A washer's pump sits in a housing inside the tank, partly under the cleaner. The housing must come off for service, yet its screws may not pierce the tank. A plate on the tank's right wall takes them.

Datum: the wall's inner face, behind the housing's middle; x to the front, y up, z off the wall.

- Housing: an open box, 144 x 222 mm outside with 20 mm corners, its mouth at z 3. It carries 0.07 mm of paint.
- Its M4 nuts are in its sides at z 9: in front at y 24 and -80, at the rear at y 79. There its sides stand 0.36 mm proud. Screws have 8 mm washers.
- A cable gland, 17.3 mm across corners, seals on the tank's wall at x -34, y 77, held by a socket.
- Load: 20 N sideways on the spout, 360 mm above the middle.
- 20,000 a year.

The screws enter from the sides, so the plate is a shallow pan whose rim goes round the housing's mouth. Its flat floor is spot-welded to the tank. It is drawn from 0.91 mm DC01, pierced, and painted with the tank.

The rim leaves 0.5 mm a side round the housing. Two coats of 0.07 mm bring that to 0.36 mm, so the housing still slides in after painting. The raised places on its sides fill just this gap at the screws, and tightening them doesn't bend the rim.

The pan is 15 mm deep, so an 8 mm washer at z 9 clears both the 3 mm bend and the edge.

A push on the spout gives 20 x 0.36 = 7.2 N m. It tips the housing to or from the wall. The rear screw is alone on its side and can't share in this without twisting the housing, so the two front screws take it. They are 104 mm apart, so this moment puts about 69 N on each.

A 28 mm opening lets the gland reach the tank's wall, with about 5 mm all round for the socket.

The part in FreeCAD (millimetres):

```python
"""Back plate."""

import FreeCAD as App
import Part
from FreeCAD import Vector

G20 = 0.91
M4_HOLE = 4.5
BOX_Z = 736
BOX_W = 144
BOX_H = 222
BACK_PLAY = 0.5
BACK_SCREW_IN = 6
BACK_OVER = G20 + BACK_PLAY
BACK_SCREW_AT = [(1, 24), (1, -80), (-1, 79)]  # (side, y): two in front, one at the rear within a spanner's reach
BACK = dict(length=BOX_W + 2 * BACK_OVER, width=BOX_H + 2 * BACK_OVER, corner=21, depth=15, edge=3, t=G20)
SWITCH_Z = 800
GLAND_ROOM = 28
LEAD_XY = (-34, 13)


def block(length, width, corner, z, height, edge):
    """A block standing on z, with rounded corners and a rounded bottom edge."""
    b = Part.makeBox(length, width, height, Vector(-length / 2, -width / 2, z))
    b = b.makeFillet(corner, [e for e in b.Edges if abs(e.CenterOfMass.z - z - height / 2) < 1e-4])
    return b.makeFillet(edge, [e for e in b.Edges if abs(e.CenterOfMass.z - z) < 1e-4])


def drawn(length, width, corner, depth, edge, t):
    """A drawn pan on z = 0 by its outside sizes."""
    outside = block(length, width, corner, 0, depth, edge)
    inside = block(length - 2 * t, width - 2 * t, corner - t, t, depth, edge - t)
    return outside.cut(inside)


def pierce(shape, places, d, depth=8):
    for point, direction in places:
        shape = shape.cut(Part.makeCylinder(d / 2, depth, point - direction * (depth / 2), direction))
    return shape


def sides(x, z):
    """The places of the housing's screws on the sides of a pan."""
    return [(Vector(way * x, y, z), Vector(way, 0, 0)) for way, y in BACK_SCREW_AT]


BACK_SCREWS = sides(BACK["length"] / 2, BACK["edge"] + BACK_SCREW_IN)
BACK_HOLES = [
    ([(Vector(LEAD_XY[0], SWITCH_Z - BOX_Z + LEAD_XY[1], 0), Vector(0, 0, 1))], GLAND_ROOM),
    (BACK_SCREWS, M4_HOLE),
]

p = drawn(**BACK)
for places, d in BACK_HOLES:
    p = pierce(p, places, d)

result = p
Part.show(result)
```
